- Keeps the 72 press-fit tails of a backplane connector on their grid until they enter the board; is slid up over them last.
- Coordinates in mm: board face z = 0, module start y = 0, centreline x = 0.
- Tails: centred at x = −7.2 to 7.2 and y = 0.94 to 13.54, every 1.8. Strip 0.18 thick along y, its widths along x; point Ø0.08, eye 0.48 wide, then a stem 0.56 wide from z 0.2 up, with barbs 0.69 across at z 0.35. Wider plates begin at z 0.95.
- A point finds its hole if it is within 0.12.
- Housing above: underside at z 0.4, with a bed 16.2 wide up to z 0.9, from y 0.73 to the open far end. Rails' inner faces at x −8.5 and 8.4.
- Next module: starts at y 14.4.
- 500 V test between tails; 105 °C; UL 94 V-0.
- 50,000 needed yearly.

The plate must insulate and carry 72 accurate slots, so I mould it in PPS-GF40, filled through a film gate along one edge.

Between board and housing there is only 0.4 mm. A plate that thin, 16 mm wide and full of slots, is hard to fill. I use the bed above: the plate is 0.8 mm thick over most of its area, and only a 0.3 mm rim reaches under the housing's front. It stays 0.1 mm off the board and ends at y = 14.25, short of the next module.

Each slot is 0.60 × 0.20 mm. It passes the 0.48 mm eye and leaves the stem 0.02 mm of play a side in width and 0.01 mm in thickness, well inside the 0.12 mm allowed. The stem's barbs bite 0.045 mm a side and hold the plate on, so the slot width must keep to ±0.02 mm.

The top 0.3 mm of each slot flares to 0.8 × 0.4 mm, so it catches a point that is 0.16 mm astray. Only the first column, at the thick part's edge, has no flare toward y = 0.

The part in CadQuery (millimetres):

```python
"""Organizer. The plate under the housing that keeps the tails on their grid."""

import cadquery as cq

PITCH, COLUMNS, ROWS = 1.8, 8, 9
BACK = 0.85  # from the front of a housing wall, one to each column, to the near face of that column's tails
COMB_W = 16.2
RAIL_L = 14.25
STANDOFF = 0.4
FIT, FLARE, FLARE_H = 0.02, 0.1, 0.3  # a tail's play in thickness in its slot, and the slot's lead-in
BED_TOP, PLAY = 0.9, 0.1  # for the organizer's thick part
STRIP = 0.18
RIM_T = 0.3
SETBACK = 0.1  # keeps the thin rim short enough to fill
GUIDE_W = 0.6  # passes the eye, and must hold +-0.02 for the stem's barb to bite
RIM_Z = STANDOFF - RIM_T
ROW_XS = [(row - (ROWS - 1) / 2) * PITCH for row in range(ROWS)]
WALL_YS = [column * PITCH for column in range(COLUMNS)]
TAILS = [(x, y + BACK + STRIP / 2) for y in WALL_YS for x in ROW_XS]
FROM_FRONT = (True, False, False)

guide = (
    cq.Workplane("XY", origin=(0, 0, RIM_Z))
    .rect(GUIDE_W, STRIP + FIT)
    .workplane(offset=BED_TOP - FLARE_H - RIM_Z)
    .rect(GUIDE_W, STRIP + FIT)
    .workplane(offset=FLARE_H)
    .rect(GUIDE_W + 2 * FLARE, STRIP + FIT + 2 * FLARE)
    .loft(ruled=True)
)
guides = cq.Workplane("XY").pushPoints(TAILS).eachpoint(lambda loc: guide.val().moved(loc))

organizer = cq.Workplane("XY", origin=(0, SETBACK, RIM_Z)).box(
    COMB_W, RAIL_L - SETBACK, RIM_T, centered=FROM_FRONT
)

# Behind its front rim it is thick enough to fill, and reaches to the next module
organizer = organizer.union(
    cq.Workplane("XY", origin=(0, BACK, STANDOFF)).box(
        COMB_W - 2 * PLAY, RAIL_L - BACK, BED_TOP - STANDOFF, centered=FROM_FRONT
    )
)
organizer = organizer.cut(guides)

result = organizer
```
